The rotor is the thigh side of a powered prosthetic knee: cables turn it, and the socket's adapter stands on it. Twelve a year, used indoors.

Origin on the knee axis, x along it, y rearward, z up, knee straight. Cheeks stand at x ±31.5. On each side, at x ±26.3, two 3 mm steel cables run at 25 mm radius. One leaves the front downward; the other comes up at the rear and passes over the top. Each ends in a 7 mm ball; the front one pulls up to 2.4 kN, the other 1.4 kN.

Stub axles enter from both sides with a 17 mm pilot, 6 mm long, and an M6 screw. The adapter's base is 45 mm square, its underside at z 10.2, with M4 screws on a 32 mm square.

Stop pins with 12 mm heads reach in to x ±28.8, 24 mm from the axis. They start straight below it and travel 120° round the rear, each taking 2.5 kN. A 44 mm wide rubber bumper meets the front near y −25, z 5.

This is two pulleys, a seat and two axle sockets in one piece. It is turned from 7075-T6 bar, so that grooves and axle seats share an axis, then milled and hard anodised against the cables' rubbing.

The grooves have round bottoms 3.2 mm wide, which bed the rope. Each cable hooks round a 6 mm bend to its ball, in a slot open to the outer face, so it can be hung in from the side. The over-the-top cable's slot begins 38° forward of the top. At full bend about 6° of cable still lies on the pulley.

The stop slots are 12.2 mm wide and 2.4 mm deep. They are open to the rim, so the rotor lifts off its pins. The open rim leaves a pin about 7.5 × 2 mm to press on, roughly 170 MPa.

Between the pulleys the core is cut to flats, 46 mm wide for the adapter's base. Its front is undercut by 30° for the bumper. A pocket from below saves weight and leaves 4.2 mm under the seat.

CAD program (build123d, mm):

```python
"""Knee rotor."""

import math
from typing import NamedTuple
from build123d import *

LEAN = 6  # of the drive, forward of the load line
FLEXION = 120
PULLEY_R = 25  # to the middle of the cable
CABLE_X, CABLE_D = 26.3, 3
KNEE_BEARING = (17, 30, 7)
STOP_R = 24
STOP_ANGLE = 185
STOP_HEAD = (12, 2.7)
LEAD_IN = 0.4
ROTOR_R, ROTOR_IN, ROTOR_OUT = 25.6, 23, 31
ROTOR_TOP, ROTOR_LIP, ROTOR_BOTTOM, ROTOR_REAR, ROTOR_UNDERCUT = 10.2, 5.5, -11, 21.5, 30
GROOVE_W = 3.2  # its round bottom beds the cable
AXLE_PILOT = 6
STOP_SLOT_W, STOP_SLOT_DEPTH = STOP_HEAD[0] + 0.2, 2.4  # open to the rim, so that the rotor lifts off the pins
ROTOR_POCKET = (17, 26, 4.5, 6)  # wide, long, corner, z of its floor
HOOK_R, HOOK_W, HOOKS = 6, GROOVE_W, ((-38, 22), (-88, -145))  # angles of each slot's mouth and of its ball
ANCHOR_R, ANCHOR_X, BALL_D, BALL_POCKET = 15, 27.4, 7, 7.2  # standard swaged ball for 3 mm rope
TOP_PATTERN = 16
HANDS = (1, -1)
X = Vector(1, 0, 0)
Z = Vector(0, 0, 1)
PITCH = {2: 0.4, 2.5: 0.45, 3: 0.5, 4: 0.7, 5: 0.8, 6: 1, 8: 1.25}


def polar(radius, angle):
    """y and z of a point about the knee axis; the angle runs from the top toward the rear."""
    return radius * math.sin(math.radians(angle)), radius * math.cos(math.radians(angle))


def seat(point, way):
    """The place of a piece whose z axis points that way."""
    return Plane(Vector(point), z_dir=way).location


def row(middle, pitch, count):
    return [middle + (k - (count - 1) / 2) * pitch for k in range(count)]


class Holes(NamedTuple):
    """Like holes. way: out of the face. kind: plain, tapped or reamed. sink, well: a countersink's diameter; a counterbore's diameter and depth."""

    name: str
    points: list
    way: Vector
    d: float
    depth: float
    kind: str = "plain"
    blind: bool = False
    sink: float = 0
    well: tuple = ()

    @property
    def core(self):
        return self.d - PITCH[self.d] if self.kind == "tapped" else round(self.d - 0.2, 1) if self.kind == "reamed" else self.d

    @property
    def drilled(self):
        return self.depth + (0 if not self.blind else 2.5 * PITCH[self.d] if self.kind == "tapped" else 1)

    def seats(self, lift=0):
        return [seat(Vector(p) + self.way * lift, self.way) for p in self.points]


def drill(*groups):
    for holes in groups:
        r, core = holes.d / 2, holes.core / 2
        mouth = [(r, 0)]
        if holes.sink:
            mouth = [(holes.sink / 2, 0), (r, r - holes.sink / 2)]
        if holes.well:
            mouth = [(holes.well[0] / 2, 0), (holes.well[0] / 2, -holes.well[1]), (r, -holes.well[1])]
        end = [(core, -holes.depth), (core, -holes.drilled), (0, -holes.drilled - core * math.tan(math.radians(20)))] if holes.blind else [(0, -holes.depth)]
        outline = Wire.make_polygon([(a, 0, b) for a, b in [(0, 0), *mouth, (r, -holes.depth), *end]])
        cutter = Solid.revolve(Face(outline), 360, Axis.Z)
        add([cutter.moved(place) for place in holes.seats()], mode=Mode.SUBTRACT)


TOP_SCREWS = [(x, y) for x in row(0, 2 * TOP_PATTERN, 2) for y in row(0, 2 * TOP_PATTERN, 2)]
ROTOR_HOLES = [
    Holes("pyramid screws", [(x, y, ROTOR_TOP) for x, y in TOP_SCREWS], Z, 4, 8.8, "tapped", True),
    *(Holes("axle screw", [(hand * (ROTOR_OUT - AXLE_PILOT), 0, 0)], X * hand, 6, 11, "tapped", True) for hand in HANDS),
]


def turned(points, axis=Axis.Z):
    """A round body from its outline of (radius, distance along the axis)."""
    plane = Plane(axis.position, z_dir=axis.direction)
    return Solid.revolve(Face(Wire.make_polygon([plane.from_local_coords((r, 0, h)) for r, h in points])), 360, axis)


def hook_path(mouth, ball):
    """The cable's way in the pulley's face, from the rim round the hook to its ball."""
    on = math.copysign(1, mouth - ball)
    centre, ahead = Vector(*polar(PULLEY_R - HOOK_R, mouth)), Vector(*polar(HOOK_R, mouth + 90 * on))
    inner = polar(PULLEY_R - 2 * HOOK_R, mouth)
    return Wire([Edge.make_three_point_arc(polar(PULLEY_R, mouth), centre + ahead, inner), Edge.make_tangent_arc(inner, -ahead, polar(ANCHOR_R, ball))])


def cable_groove(radius, middle, axis):
    """What is turned out of a wheel that carries the cable's middle at that radius."""
    plane = Plane(axis.position, z_dir=axis.direction)
    with BuildSketch(Plane(axis.position, x_dir=plane.x_dir, z_dir=-plane.y_dir)) as section:
        with Locations((radius - CABLE_D / 2, middle)):
            SlotOverall(3 * GROOVE_W, GROOVE_W, align=(Align.MIN, Align.CENTER))
    return Solid.revolve(section.sketch.face(), 360, axis)


def rotor_outline():
    """Radius and x of the turned blank, from the rim inward."""
    r = KNEE_BEARING[0] / 2
    return [(ROTOR_R, ROTOR_OUT - LEAD_IN), (ROTOR_R - LEAD_IN, ROTOR_OUT), (r + LEAD_IN, ROTOR_OUT), (r, ROTOR_OUT - LEAD_IN), (r, ROTOR_OUT - AXLE_PILOT), (0, ROTOR_OUT - AXLE_PILOT)]


def rotor_core():
    """The corners of the four flats between the pulleys: y and z."""
    lip = -math.sqrt(ROTOR_R**2 - ROTOR_LIP**2)
    slope = math.tan(math.radians(ROTOR_UNDERCUT))
    return [(ROTOR_REAR, ROTOR_TOP), (lip - (ROTOR_TOP - ROTOR_LIP) * slope, ROTOR_TOP), (lip + (ROTOR_LIP - ROTOR_BOTTOM) * slope, ROTOR_BOTTOM), (ROTOR_REAR, ROTOR_BOTTOM)]


def stop_path():
    """The stop pin meets the ends of this slot with the knee straight and fully bent."""
    spare, straight = math.degrees((STOP_SLOT_W - STOP_HEAD[0]) / 2 / STOP_R), STOP_ANGLE - LEAN
    return Wire([Edge.make_three_point_arc(*(polar(STOP_R, a) for a in (straight - spare, straight - FLEXION / 2, straight - FLEXION + spare)))])


with BuildPart() as rotor:
    add(turned([*rotor_outline()[::-1], *((r, -x) for r, x in rotor_outline())], Axis.X))
    add([cable_groove(PULLEY_R, hand * CABLE_X, Axis.X) for hand in HANDS], mode=Mode.SUBTRACT)
    with BuildSketch(Plane.YZ):
        Circle(2 * ROTOR_R)
        Polygon(*rotor_core(), align=None, mode=Mode.SUBTRACT)
    extrude(amount=ROTOR_IN, both=True, mode=Mode.SUBTRACT)
    for hand in HANDS:
        face = Plane.YZ.offset(hand * ROTOR_OUT)
        with BuildSketch(face):
            SlotArc(stop_path(), STOP_SLOT_W)
        extrude(amount=-hand * STOP_SLOT_DEPTH, mode=Mode.SUBTRACT)
        with BuildSketch(face):
            for mouth, ball in HOOKS:
                SlotArc(hook_path(mouth, ball), HOOK_W)
        extrude(amount=-hand * (ROTOR_OUT - CABLE_X + HOOK_W / 2), mode=Mode.SUBTRACT)
        with BuildSketch(face):
            with Locations(*(polar(ANCHOR_R, ball) for _, ball in HOOKS)):
                Circle(BALL_POCKET / 2)
        extrude(amount=-hand * (ROTOR_OUT - ANCHOR_X + BALL_D / 2), mode=Mode.SUBTRACT)
    with BuildSketch(Plane.XY.offset(ROTOR_POCKET[3])):
        RectangleRounded(*ROTOR_POCKET[:3])
    extrude(amount=-ROTOR_R, mode=Mode.SUBTRACT)
    drill(*ROTOR_HOLES)

result = rotor.part
```
